Four of these wheels guide the carriage of a light linear axis, so 800 are needed a year. Each rolls in an anodised aluminium groove with 45° sides, 9.2 mm wide at the rail's face and 6.2 mm at 1.5 mm depth; the slot behind is 6.1 mm deep in all. The axle is parallel to that face, 10.05 mm from it, and centred on the groove. On the axle sit two 625 bearings (5 x 16 x 5 mm) with a 10 mm shim, 1 mm thick, between their inner rings. The carriage runs at up to 1250 mm/s in dry, slightly dusty air. A hand on the carriage's corner can push one wheel along its axle with up to about 250 N.

The wheel must roll without lubricant on anodised aluminium and hold sideways as well as radially. Black acetal suits that, and turning from rod in one chucking, with the far seat back-bored through the web, keeps the flanks true to the bearing seats.

I make it 24 mm across with a 5.4 mm tread and 45° flanks. The tread goes 1.95 mm into the groove and touches nothing there, so only the flanks carry. At the given axle distance they are pressed in by 0.05 mm, which takes out the play.

The seats are 15.92 mm, a press fit on the 16 mm bearings. A 1 mm web between them matches the shim, and its 10.4 mm bore centres the shim within 0.2 mm. The body is 10.2 mm wide against 11 mm over the bearings, so it stays 0.4 mm inside each end and cannot rub on what clamps them. Whether the 250 N push leaves a flat on a standing wheel is to be tested.

The part in FreeCAD (millimetres):

```python
"""V wheel."""

import FreeCAD as App
import Part
from FreeCAD import Vector

LEAD_IN = 0.3
BEARING_D = 16
SHIM_D, SHIM_T = 10, 1  # DIN 988
WHEEL_D, WHEEL_W, WHEEL_TREAD = 24, 10.2, 5.4
WHEEL_FLANK = (WHEEL_W - WHEEL_TREAD) / 2
SEAT_D, WEB_BORE = BEARING_D - 0.08, SHIM_D + 0.4  # press fit; the web is trapped between the two outer rings and centres the shim
outside = [(WHEEL_D / 2 - WHEEL_FLANK, WHEEL_W / 2), (WHEEL_D / 2, WHEEL_TREAD / 2)]

half = [(WEB_BORE / 2, SHIM_T / 2), (SEAT_D / 2, SHIM_T / 2), (SEAT_D / 2, WHEEL_W / 2 - LEAD_IN), (SEAT_D / 2 + LEAD_IN, WHEEL_W / 2), *outside]
points = [Vector(r, 0, -z) for r, z in half] + [Vector(r, 0, z) for r, z in reversed(half)]
profile = Part.Face(Part.makePolygon(points + points[:1]))
housing = profile.revolve(Vector(0, 0, 0), Vector(0, 0, 1), 360)

result = housing
Part.show(result)
```
